Fourteen arc magnets of a drone motor's rotor, each 4.7 mm wide, 8 mm high and 1.25 mm thick, need a part round them that closes their magnetic circuit and holds them at 21,500 rpm. With heights from the motor's foot, the magnets stand from 6 to 14 mm with their backs at 15.5 mm radius, and a cap's spigot of 31.06 mm diameter enters from above between 12.5 and 17 mm, as teeth between the magnets up to 14 mm and unbroken above, with a rim 33.4 mm across that rests on this part at 17 mm. Nothing may reach below 4 mm, some room is wanted under the magnets for balancing putty, the magnets give about 1.1 T at their faces, and the yearly need is 8,000 for outdoor use.

The part has to carry flux, so it is steel: S235 tube, turned and then painted against rust on the outside and the lower end. The bore and the upper end are masked, because a coat only 0.02 mm thick would fill the whole gap at the spigot. When the magnets are glued, the adhesive is also spread over the bare steel between and below them, to keep rust off there.

The outside matches the cap's rim at 33.4 mm. The bore is 31.1 mm, which leaves 0.04 mm on diameter for adhesive at the spigot and 0.05 mm behind each magnet. That makes the wall 1.15 mm. Half a magnet's flux passes along it: 1.1 T × 2.35 × 8 mm, spread over 1.15 × 12 mm, is about 1.5 T. A 0.8 mm wall would be at 2.2 T and saturated.

The ring is 12 mm high, from 5 to 17 mm. The extra height beyond the magnets shares the flux, gives the spigot 3 mm of unbroken bond above the magnets, and leaves a 1 mm lip below for putty. Spinning presses the magnets outward against the steel, so the adhesive does not carry that load. A 0.3 mm chamfer at the lower end of the bore eases the magnets in.

CAD program (build123d, mm):

```python
"""Rotor ring."""

from build123d import *

BELL_D, RING_BORE, RING_Z, RING_H = 33.4, 31.1, 5, 12  # the ring's wall carries the magnets' flux
LEAD_IN = 0.3


def rounded(corners):
    """A face through corners (x, y, radius), anticlockwise."""
    with BuildSketch() as sketch:
        Polygon(*[corner[:2] for corner in corners], align=None)
        for x, y, radius in corners:
            if radius:
                fillet(sketch.vertices().sort_by_distance((x, y, 0))[0], radius)
    return sketch.sketch


def section(points):
    """The half section of a round piece: (radius, z) or (radius, z, corner radius)."""
    return Plane.XZ * rounded([(*point, 0)[:3] for point in points])


bore, top = RING_BORE / 2, RING_Z + RING_H
with BuildPart() as ring:
    revolve(section([(bore + LEAD_IN, RING_Z), (BELL_D / 2, RING_Z), (BELL_D / 2, top), (bore, top), (bore, RING_Z + LEAD_IN)]), Axis.Z)

result = ring.part
```
